Everything on our seed drone hangs from this plate. Datum: its centre, tail +x.

On top stand six arm blocks, 36 wide, at 30° and every 60°, outer faces at radius 216. They take M4 at radii 162 and 210, ±13 across; each puts 730 N in the plate's plane.

Below, the hopper takes M4 at (±54.4, ±204.2), (±149.6, ±149.2), (0, ±98). Leg sockets take M4 at (±57, ±138), (±73, ±138). At (±65, ±138) a 7 mm screw head passes through, leaning 24° inward as it rises.

M3 posts: radius 96 at 0° and every 60°; radius 54 at ±60°, ±120°; (±115, ±125); (-68, ±72); (98, ±72). Fuse: M3 at (174, ±14). Two 7.5 mm leads go down at x = 138. A filler frame, 198 wide, reaches in to x = -198.

In a hard landing each leg socket pushes up with 380 N. Wet, muddy work. 50 a year.

Sixty-seven holes and slots in one flat piece: that is a laser-cut sheet. I take 6061-T6, 2 mm thick, anodised against wet and mud. Behind one arm block the load spreads over at least 36 x 2 mm, so 730 N gives 10 MPa. Its bending above the leg sockets needs a drop test.

The outline is a hexagon of 246 mm radius with a corner under each arm, 30 mm beyond the block's face. A notch in its nose, back to x = -196, leaves 2 mm to the filler frame. Outer corners are rounded to 6 mm.

Screw holes are plain clearance holes, 4.5 for M4 and 3.4 for M3, since the neighbours carry the threads. The leaning screw heads need slots, not round holes: 7.6 wide and 9.2 long, which allows for the 24° lean through the thickness. The 28 mm lead hole takes both leads and a grommet, because a bare sheet edge would cut their insulation.

CAD program (CadQuery, mm):

```python
"""Deck."""

from math import cos, radians, sin, tan
import cadquery as cq

CLEAR = {3: 3.4, 4: 4.5}
RIM_Z = 645
FRAME_SIZE = (72, 198)
DECK_GAP = 3.6
DECK_Z, DECK_T, DECK_R, DECK_NOSE = RIM_Z + DECK_GAP, 2, 246, -196
RIM_BOLTS = [(204 * cos(radians(a)) - t * sin(radians(a)), 204 * sin(radians(a)) + t * cos(radians(a))) for a in (60, 120, 240, 300) for t in (-55, 55)]
BAY_BOLT_Y = 98  # two bolts carry the walls of the hopper's battery bay and keep the foam gaskets between hopper and plate shut on their inner sides
DECK_BOLTS = RIM_BOLTS + [(0, -BAY_BOLT_Y), (0, BAY_BOLT_Y)]
SPACERS = [(96 * cos(radians(a)), 96 * sin(radians(a))) for a in range(0, 360, 60)]
COVER_POSTS = [(x, y) for x in (-115, 115) for y in (-125, 125)]
TRAY_POSTS = [(x, y) for x in (-68, 98) for y in (-72, 72)]
BOARD_POSTS = [(54 * cos(radians(a)), 54 * sin(radians(a))) for a in (60, 120, 240, 300)]
LEAD_HOLE_X, LEAD_HOLE_D = 138, 28
FUSE_X = 174
FUSE_SCREWS = [(FUSE_X, y) for y in (-14, 14)]
AZIMUTHS = [30, 90, 270, 330, 150, 210]  # of the arms; the last two are the front ones
ROOT_R = 216
BLOCK_L = 60
BLOCK_RING = 12
BLOCK_SCREWS = [(x, y) for x in (BLOCK_RING / 2 - BLOCK_L, -BLOCK_RING / 2) for y in (-13, 13)]
LEG_X = 65
SPLAY = 24
SKID_Y = 420
FOAM_D = 32
SKID_Z = FOAM_D / 2
SOCKET_SCREW_X = 8
LEG_SCREW_ROOM = 7.6
LEG_RUN = (DECK_Z - SKID_Z) / cos(radians(SPLAY))
SOCKET_Y = SKID_Y - LEG_RUN * sin(radians(SPLAY))


def spot(angle, x, y):
    a = radians(angle)
    return (x * cos(a) - y * sin(a), x * sin(a) + y * cos(a))


SIDES = [0, 180]

BLOCK_HOLES = [spot(a, ROOT_R + x, y) for a in AZIMUTHS for x, y in BLOCK_SCREWS]
SOCKET_HOLES = [spot(side, x + dx, -SOCKET_Y) for side in SIDES for x in (LEG_X, -LEG_X) for dx in (-SOCKET_SCREW_X, SOCKET_SCREW_X)]


def leg_screw_ways(plate, z, thickness, d):
    """Slots on the legs' axes, in a plate whose underside is at z."""
    y = SKID_Y - (z + thickness / 2 - SKID_Z) * tan(radians(SPLAY))
    length = d / cos(radians(SPLAY)) + thickness * tan(radians(SPLAY))
    return (
        plate.faces(">Z").workplane(origin=(0, 0, 0))
        .rarray(2 * LEG_X, 2 * y, 2, 2)
        .slot2D(length, d, 90)
        .cutThruAll()
    )


nose = (
    cq.Workplane("XY")
    .box(DECK_R, FRAME_SIZE[1] + 4, DECK_T, centered=(False, True, False))
    .translate((DECK_NOSE - DECK_R, 0, 0))
)

deck = (
    cq.Workplane("XY")
    .polygon(6, 2 * DECK_R)
    .extrude(DECK_T)
    .rotate((0, 0, 0), (0, 0, 1), 30)
    .cut(nose)
    .edges("|Z")
    .fillet(6)
)
deck = (
    deck.faces(">Z").workplane(origin=(0, 0, 0))
    .pushPoints(DECK_BOLTS + BLOCK_HOLES + SOCKET_HOLES)
    .hole(CLEAR[4])
    .pushPoints(SPACERS + COVER_POSTS + TRAY_POSTS + BOARD_POSTS + FUSE_SCREWS)
    .hole(CLEAR[3])
    .pushPoints([(LEAD_HOLE_X, 0)])
    .hole(LEAD_HOLE_D)
)
deck = leg_screw_ways(deck, DECK_Z, DECK_T, LEG_SCREW_ROOM)

result = deck
```
